Two rods hold each of a crusher's three aprons and set its gap. One rod must suit all three. Measure from the pin of the fork at its inner end.

The fork's crown is threaded M48 from 94 to 144 mm, with a slot across it, square to the fork's pin, for a 10 mm locking pin at 136. Further out the rod passes a crosshead 70 mm thick, bored 48.5, between two M48 nuts 38 mm high. The crosshead's inner face is at 445, 425 or 430 mm. From there the rod is set outward by up to 47, 27 or 32 mm, and inward, as bars wear, by up to 55, 75 or 70. A cross pin must limit the inward setting, in steps of 20 mm.

A rubber seal grips the rod 142 to 150 mm inside the crosshead's rest position. From 150 to 180 mm inside it, the rod passes a 52 mm bore in the adjuster's steel seat. Tramp iron drives rod and crosshead out 70 mm and loads each rod with up to 81 kN. As the apron turns, this force on the fork's pin comes to lean by up to 22° to the rod. Dusty site; 600 a year.

One rod for all three aprons makes 600 alike a year. I make it from 48 mm bright bar, tempered 30CrNiMo8, so the shank needs no turning: it is faced, chamfered, threaded at both ends and cross-drilled.

It runs from 94 to 635 mm. The inner thread ends at 159 and the outer one starts at 360, where the inner nut stands at the widest setting of each apron. Over all settings and the 70 mm of yield, the seal stays between 178 and 358 mm. It therefore always grips smooth bar, never a thread that would cut it.

A 10 mm hole at 136 locks the rod in its fork. Four more, at 553, 573, 593 and 613, take the pin that stops the outer nut; it moves out hole by hole as the bars wear.

Thrust alone is light: 81,000 N / 958 mm² = 85 MPa in the thread's core at the locking hole. Bending is not. At 22° the fork's pin is pushed sideways with 81 kN × sin 22° = 30 kN. If the crosshead alone held the rod against this, the thread's core at the inner nut, 41.9 mm across and 360 mm from the pin, would take 30,000 N × 360 mm / 7,210 mm³ = 1,500 MPa. The seat must hold it, whose inner edge is then 148 mm from the pin. A 52 mm bore would let the rod bend 2 mm first, which takes 16.8 kN and puts 840 MPa on the core at the nut. I ask the seat's designer for a 49 mm bore: the rod then meets it after 0.5 mm, at 4.2 kN and 210 MPa. Held there, the core takes 30,000 N × 148 mm / 7,210 mm³ = 616 MPa, and 671 MPa with the thrust. Tempered 42CrMo4 of this size yields at 650 MPa and would bend. 30CrNiMo8 yields at 900 MPa, but is dearer and harder to thread.

The locking hole needs more than a better steel. Square to the fork's pin, it would open where the bending strains the core most, and leave it 4,500 mm³: up to 30,000 N × 136 mm / 4,500 mm³ = 907 MPa, and 985 MPa with the thrust. I drill it along the fork's pin instead. The core then keeps 7,040 mm³ and takes 30,000 N × 136 mm / 7,040 mm³ = 580 MPa, and 658 MPa with the thrust. I ask the fork's designer to cut the crown's slot along the pin too, still 11 mm wide and 16 deep. The four outer holes stay square to the fork's pin, so that a punch reaches their pin clear of the springs beside the rod.

How many such blows its threads bear is still to be tested.

The model, in build123d:

```python
"""Adjusting rod. z = 0 is the axis of the fork's pin, which lies along x; the foot is screwed through the fork's crown."""

from build123d import *

ROD_D = 48
ROD_L = 635
ROD_PIN = (10, 80, 2)  # ISO 8752: size, length, wall; one locks the rod in its fork, and one over the setting nut keeps the apron off the bars
STOP_HOLES = [553 + 20 * k for k in range(4)]  # for that pin, which is moved out hole by hole as bars and liners wear, and back before new ones run
FORK_THROAT = 94
FORK_TOP = 144
CROWN_SLOT = (11, 16)  # across the fork's crown, along its pin, as on a castle nut: the rod's pin finds it at every half turn, with 3 to spare
FORK_CROWN = FORK_TOP - CROWN_SLOT[1] / 2


def outline(corners):
    """A face through corners (u, v) or (u, v, radius)."""
    points = [c[:2] for c in corners]
    if sum(a[0] * b[1] - b[0] * a[1] for a, b in zip(points, points[1:] + points[:1])) < 0:
        points.reverse()
    with BuildSketch() as face:
        Polygon(*points, align=None)
        for u, v, *radius in corners:
            if any(radius):
                fillet(face.vertices().sort_by_distance((u, v, 0))[0], radius[0])
    return face.sketch


def spun(profile):
    """A turned piece about z, from its half section (r, z)."""
    section = outline(profile)
    with BuildPart() as piece:
        with BuildSketch(Plane.XZ):
            add(section)
        revolve(axis=Axis.Z)
    return piece.part


r = ROD_D / 2
blank = spun([(0, FORK_THROAT), (r - 4, FORK_THROAT), (r, FORK_THROAT + 4), (r, ROD_L - 4), (r - 4, ROD_L), (0, ROD_L)])
locking_hole = Plane((-r, 0, FORK_CROWN), z_dir=(-1, 0, 0))  # along the fork's pin, so that it opens where bending strains the core least
with BuildPart() as piece:
    add(blank)
    with Locations(locking_hole, *[Plane((0, r, z), z_dir=(0, 1, 0)) for z in STOP_HOLES]):
        Hole(ROD_PIN[0] / 2)

result = piece.part
```
